Kitchen tongs for non-stick pans need a gripping head at the end of each steel arm. This one belongs to the narrower arm. Positions are in mm from the tongs' pivot: tips to -x, back to +y.

- The arm's end is a 0.8 thick channel, 20 wide, back at y 10.8, reaching x -166. A tongue follows, sloping down 10° for 22.5, then a hook 2.8 long turned down 45° more.
- The channel's walls have four 1.6 holes, at x -155 and -158.5, y 6.4.
- The head starts at x -150 and ends at x -219. With the arm tilted 1.6° its tip meets the opposite head on the centre plane.
- Width at most 35.
- Food pushes outward on the tip with 14 N.
- It touches food and pans at 180 °C, must not scratch, and goes in the dishwasher.
- Yearly need: 300,000.

The head must be stiff and spare a pan's coating, so it is glass-filled nylon, PA6-GF30, injection moulded with the arm as an insert. PA6 melts near 220 °C, so the 180 °C duty has to be tested.

Nylon does not bond to steel. It fills the channel's end, wraps the tongue's edges and hook, and flows through the four wall holes as pins. The steel's back stays bare.

The food's push gives 14 x 53 = 740 N mm where the channel ends. The nylon round the tongue helps to carry it there.

The shape is a dished spoon 69 mm long and about 34 mm wide, with four scallops a side to catch food. The bowl follows the back, which keeps the wall on the centre line, steel included, between about 3 and 4 mm, so that it cools evenly. The sides have 1.5° of draft. The rim drops towards the tip, so the tips touch first.

The model, in FreeCAD:

```python
"""Inner head."""

import FreeCAD as App
import Part
from FreeCAD import Vector
from math import cos, radians, sin, sqrt, tan

SHEET, CORNER_R = 0.8, 2
BACK, HEAD_REAR, TIP = 10.8, -150, -219
FLOOR = BACK - SHEET
INNER_W = 20
FOLD, WALL_TOP = 2, BACK - CORNER_R
ROLL_X = -143  # the walls run on to here, past the head
ROOT = HEAD_REAR - 16  # the whole channel runs this far into the head, then its floor goes on as the tongue
WALL_IN_HEAD = 2.8  # the walls keep their depth past the key holes
WALL_END = [(ROOT, 4.2, 1), (ROOT + 5, WALL_IN_HEAD, 3), (HEAD_REAR, WALL_IN_HEAD, 0)]  # corners: x, y, radius
KEY_D, KEY_HOLES = 1.6, [(-155, 6.4), (-158.5, 6.4)]  # the nylon flows through them
CURVE_R, CURVE_ANGLE, RELIEF = 5, 10, 0.3  # the back turns in at one bend, in a relief between the walls and the tongue's skirts
TONGUE_L, SKIRT_ANGLE, SKIRT_L = 22.5, 80, 2  # the tongue's edges round over into the nylon as skirts
HOOK_W, HOOK_ANGLE, HOOK_L = 7, 45, 2.8  # the tongue's end dives into the nylon
SHANK_W, SCALLOP_R, VAULT_W = 25.5, 10.5, 38
NOTCHES = [(-163.5, SHANK_W / 2), (-177.5, 15), (-190, 14.8), (-201, 12), (-211.5, 7.2)]
HEAD_DRAFT, HEAD_EDGE_R, NOTCH_R = 1.5, 0.7, 1.8
HEAD_AT = Vector(HEAD_REAR - 20, FLOOR, 0)  # the head's own origin
HEAD_X = [HEAD_REAR + 1 - 14.2 * k for k in range(6)]  # the head's cross-sections
HEAD_BACK = [(10.3, 4), (10.1, 7), (8.6, 8.2), (5.9, 8.2), (1.2, 8.6), (-4.4, 8.6)]  # height, fall to each side
HEAD_RIM = [(2.6, 1.5), (3.4, 5), (2.8, 7), (0.2, 7), (-3.2, 6.5), (-6.3, 3)]
BOWL = [(7.7, 7.5), (7, 9.3), (5.3, 15), (2.1, 16), (-1.7, 13), (-7.5, 10)]  # height, radius


def outline(runs):
    """The wire along these runs: two points make a line, three an arc."""
    return Part.Wire([(Part.Arc if len(run) == 3 else Part.LineSegment)(*run).toShape() for run in runs])


def polar(centre, radius, angle):
    """The point at this radius and angle from a centre."""
    return centre + Vector(radius * cos(radians(angle)), radius * sin(radians(angle)), 0)


# the centres of the tongue's bend and of its knee
CURVE_AT = Vector(ROOT - RELIEF, BACK - CURVE_R, 0)
KNEE_AT = polar(polar(CURVE_AT, CURVE_R - CORNER_R, 90 + CURVE_ANGLE), TONGUE_L, 180 + CURVE_ANGLE)


def vault(rows):
    """A body with an arched top, through the head's cross-sections."""
    half, foot = VAULT_W / 2, -20
    sections = []
    for x, (top, fall) in zip(HEAD_X, rows):
        start, end = Vector(x, top - fall, -half), Vector(x, top - fall, half)
        right, left = Vector(x, foot, half + 2), Vector(x, foot, -half - 2)
        sections.append(outline([(start, Vector(x, top, 0), end), (end, right), (right, left), (left, start)]))
    return Part.makeLoft(sections, True, False, False, 8)


def channel_form(width, foot=-8, inset=0):
    """The solid that an arm's floor and walls wrap, or with an inset of one sheet the room inside them."""
    top, half = BACK - inset, width / 2 - inset
    form = Part.makeBox(ROLL_X - ROOT, top - foot, 2 * half, Vector(ROOT, foot, -half))
    corners = [
        e for e in form.Edges
        if e.CenterOfMass.y > top - 0.01 and abs(e.CenterOfMass.z) > half - 0.01
    ]
    return form.makeFillet(CORNER_R - inset, corners)


def tongue_edge(width):
    """One edge of the tongue's flat back: at its root, past the bend, and at the knee."""
    flat = Vector(0, 0, width / 2 - CORNER_R)
    return [
        Vector(ROOT, BACK, 0) + flat,
        polar(CURVE_AT, CURVE_R, 90 + CURVE_ANGLE) + flat,
        polar(KNEE_AT, CORNER_R, 90 + CURVE_ANGLE) + Vector(0, 0, HOOK_W / 2),
    ]


def tongue_form(width, inset=0):
    """The solid under the tongue's back, or with an inset of one sheet under its inner face."""
    curve_r, knee_r = CURVE_R - inset, CORNER_R - inset
    lean = 90 + CURVE_ANGLE
    dive = lean + HOOK_ANGLE
    # from the side: the root, the bend, the long straight, the knee and the hook
    root = Vector(ROOT, BACK - inset, 0)
    bend = Vector(ROOT - RELIEF, BACK - inset, 0)
    straight = polar(CURVE_AT, curve_r, lean)
    knee = polar(KNEE_AT, knee_r, lean)
    hook = polar(KNEE_AT, knee_r, dive)
    hook_end = polar(hook, HOOK_L, dive + 90)
    under = polar(hook_end, knee_r, dive + 180)
    root_foot = Vector(ROOT, WALL_TOP - 2, 0)
    profile = outline([
        (root, bend),
        (bend, polar(CURVE_AT, curve_r, 90 + CURVE_ANGLE / 2), straight),
        (straight, knee),
        (knee, polar(KNEE_AT, knee_r, lean + HOOK_ANGLE / 2), hook),
        (hook, hook_end),
        (hook_end, under),
        (under, root_foot),
        (root_foot, root),
    ])
    side = Part.Face(profile).extrude(Vector(0, 0, 2 * width)).translated(Vector(0, 0, -width))
    half = [*((p.x, p.z) for p in tongue_edge(width)), (TIP, HOOK_W / 2)]
    points = [Vector(x, 0, z) for x, z in half + [(x, -z) for x, z in reversed(half)]]
    plan = Part.Face(Part.makePolygon(points + points[:1])).extrude(Vector(0, BACK, 0))
    return side.common(plan)


def skirts(width):
    """The turned-down edges of the tongue."""
    _, start, end = tongue_edge(width)
    run = (end - start).normalize()
    down = polar(Vector(), 1, CURVE_ANGLE - 90)
    up = down * -1
    inward = run.cross(up)
    base = start + run * RELIEF + down * CORNER_R

    def place(p):
        return base + up * p.x + inward * p.y

    centre, inner_r = Vector(), CORNER_R - SHEET
    outer_top, inner_top = Vector(CORNER_R, 0, 0), Vector(inner_r, 0, 0)
    outer = polar(centre, CORNER_R, -SKIRT_ANGLE)
    inner = polar(centre, inner_r, -SKIRT_ANGLE)
    outer_end = polar(outer, SKIRT_L, -SKIRT_ANGLE - 90)
    inner_end = polar(inner, SKIRT_L, -SKIRT_ANGLE - 90)
    runs = [
        (outer_top, polar(centre, CORNER_R, -SKIRT_ANGLE / 2), outer),
        (outer, outer_end),
        (outer_end, inner_end),
        (inner_end, inner),
        (inner, polar(centre, inner_r, -SKIRT_ANGLE / 2), inner_top),
        (inner_top, outer_top),
    ]
    profile = outline([tuple(place(p) for p in points) for points in runs])
    skirt = Part.Face(profile).extrude(run * ((end - start).Length - 2 * RELIEF))
    return skirt.fuse(skirt.mirror(Vector(0, 0, 0), Vector(0, 0, 1)))


def saddle(width):
    """The nylon that fills the tongue and its reliefs, up to the middle of the sheet."""
    r, deep = CORNER_R - SHEET / 2, 3.2
    sections = []
    for p in tongue_edge(width):
        half, top = p.z + r * tan(radians(SKIRT_ANGLE / 2)), p.y - SHEET / 2
        foot = half + deep / tan(radians(SKIRT_ANGLE))
        centre = Vector(p.z, top - r, 0)
        middle, end = polar(centre, r, 90 - SKIRT_ANGLE / 2), polar(centre, r, 90 - SKIRT_ANGLE)
        left = [
            Vector(p.x, y, -z)
            for z, y in [(foot, top - deep), (end.x, end.y), (middle.x, middle.y), (p.z, top)]
        ]
        right = [Vector(v.x, v.y, -v.z) for v in left]
        sections.append(outline([
            (left[0], left[1]),
            (left[1], left[2], left[3]),
            (left[3], right[3]),
            (right[3], right[2], right[1]),
            (right[1], right[0]),
            (right[0], left[0]),
        ]))
    return Part.makeLoft(sections, True, True)


def make_arm(width):
    """The arm's end that sits in the head."""
    corners = [*((x, y) for x, y, _ in WALL_END), (ROLL_X, FOLD), (ROLL_X, BACK), (ROOT, BACK)]
    points = [Vector(x, y, -width) for x, y in corners]
    walls = Part.Face(Part.makePolygon(points + points[:1])).extrude(Vector(0, 0, 2 * width))
    for x, y, r in WALL_END:
        if r:
            corner = min(walls.Edges, key=lambda e: e.CenterOfMass.distanceToPoint(Vector(x, y, 0)))
            walls = walls.makeFillet(r, [corner])
    for x, y in KEY_HOLES:
        walls = walls.cut(Part.makeCylinder(KEY_D / 2, 2 * width, Vector(x, y, -width)))
    return (
        channel_form(width)
        .cut(channel_form(width, inset=SHEET))
        .common(walls)
        .fuse(tongue_form(width).cut(tongue_form(width, SHEET)))
        .fuse(skirts(width))
    )


def bowl():
    """The hollow that faces the food."""
    # each circle starts at its lowest point
    upright = App.Rotation(Vector(0, -1, 0), Vector(0, 0, -1), Vector(1, 0, 0), "ZXY")
    sections = []
    for x, (top, radius) in zip(HEAD_X, BOWL):
        section = Part.Wire([Part.makeCircle(radius)])
        section.Placement = App.Placement(Vector(x, top - radius, 0), upright)
        sections.append(section)
    return Part.makeLoft(sections, True, False, False, 8)


def crown_outline(inset):
    """The head's scalloped outline with rounded corners, drawn in by an inset."""

    def arc(centre, radius, start, end):
        return start, centre + (start + end - centre * 2).normalize() * radius, end

    def flip(p):
        return Vector(p.x, -p.y, p.z)

    # the scallops of one side and the tip: centre, radius
    bulges = []
    points = [Vector(x, y, 0) for x, y in NOTCHES]
    for a, b in zip(points, points[1:]):
        chord = b - a
        out = Vector(chord.y, -chord.x, 0).normalize()
        bulges.append(((a + b) * 0.5 - out * sqrt(SCALLOP_R**2 - chord.Length**2 / 4), SCALLOP_R))
    x, half = NOTCHES[-1]
    tip_r = ((x - TIP) ** 2 + half**2) / (2 * (x - TIP))
    bulges.append((Vector(TIP + tip_r, 0, 0), tip_r))

    # the centres of the rounded notches, the last one on the far side of the tip
    first = bulges[0][0]
    rise = SHANK_W / 2 + NOTCH_R - first.y
    notches = [first + Vector(sqrt((SCALLOP_R + NOTCH_R) ** 2 - rise**2), rise, 0)]
    for (a, a_r), (b, b_r) in zip(bulges, bulges[1:]):
        gap = b - a
        out = Vector(gap.y, -gap.x, 0).normalize()
        reach = a_r + NOTCH_R
        along = (reach**2 - (b_r + NOTCH_R) ** 2 + gap.Length**2) / (2 * gap.Length)
        notches.append(a + gap * (along / gap.Length) + out * sqrt(reach**2 - along**2))
    notches.append(flip(notches[-1]))

    # one side from the rear corner, round the tip
    corner, corner_r = Vector(HEAD_REAR - NOTCH_R, SHANK_W / 2 - NOTCH_R, 0), NOTCH_R - inset
    rear, shank = corner + Vector(corner_r, 0, 0), corner + Vector(0, corner_r, 0)
    at = notches[0] - Vector(0, NOTCH_R + inset, 0)
    runs = [arc(corner, corner_r, rear, shank), (shank, at)]
    for notch, following, (centre, radius) in zip(notches, notches[1:], bulges):
        start = centre + (notch - centre).normalize() * (radius - inset)
        end = centre + (following - centre).normalize() * (radius - inset)
        runs.append(arc(notch, NOTCH_R + inset, at, start))
        runs.append(arc(centre, radius - inset, start, end))
        at = end
    back = [tuple(flip(p) for p in reversed(run)) for run in reversed(runs[:-1])]
    return outline(runs + back + [(flip(rear), rear)])


def head_crown():
    """The head's back and scalloped sides, before its underside is shaped."""
    foot = -6.5
    height = BACK - foot + 1
    top = crown_outline(height * tan(radians(HEAD_DRAFT))).translated(Vector(0, 0, height))
    crown = (
        Part.makeLoft([crown_outline(0), top], True, True)
        .rotated(Vector(0, 0, 0), Vector(1, 0, 0), -90)
        .translated(Vector(0, foot, 0))
        .common(vault(HEAD_BACK))
    )
    roof = max(crown.Faces, key=lambda f: f.CenterOfMass.y)
    return crown.makeFillet(HEAD_EDGE_R, roof.Edges)


width = INNER_W

# where the nylon ends inside the channel
head_dam = (
    Part.makeBox(30, 60, 60, Vector(-30, -30, -30))
    .rotated(Vector(0, 0, 0), Vector(0, 0, 1), -HEAD_DRAFT)
    .translated(Vector(HEAD_REAR, 0, 0))
)

head = (
    head_crown()
    .fuse(tongue_form(width, SHEET))
    .fuse(saddle(width))
    .fuse(channel_form(width, 0).common(head_dam))
)
for room in (vault(HEAD_RIM), bowl(), make_arm(width)):
    head = head.cut(room)

result = head.removeSplitter().translated(HEAD_AT * -1)
Part.show(result)
```
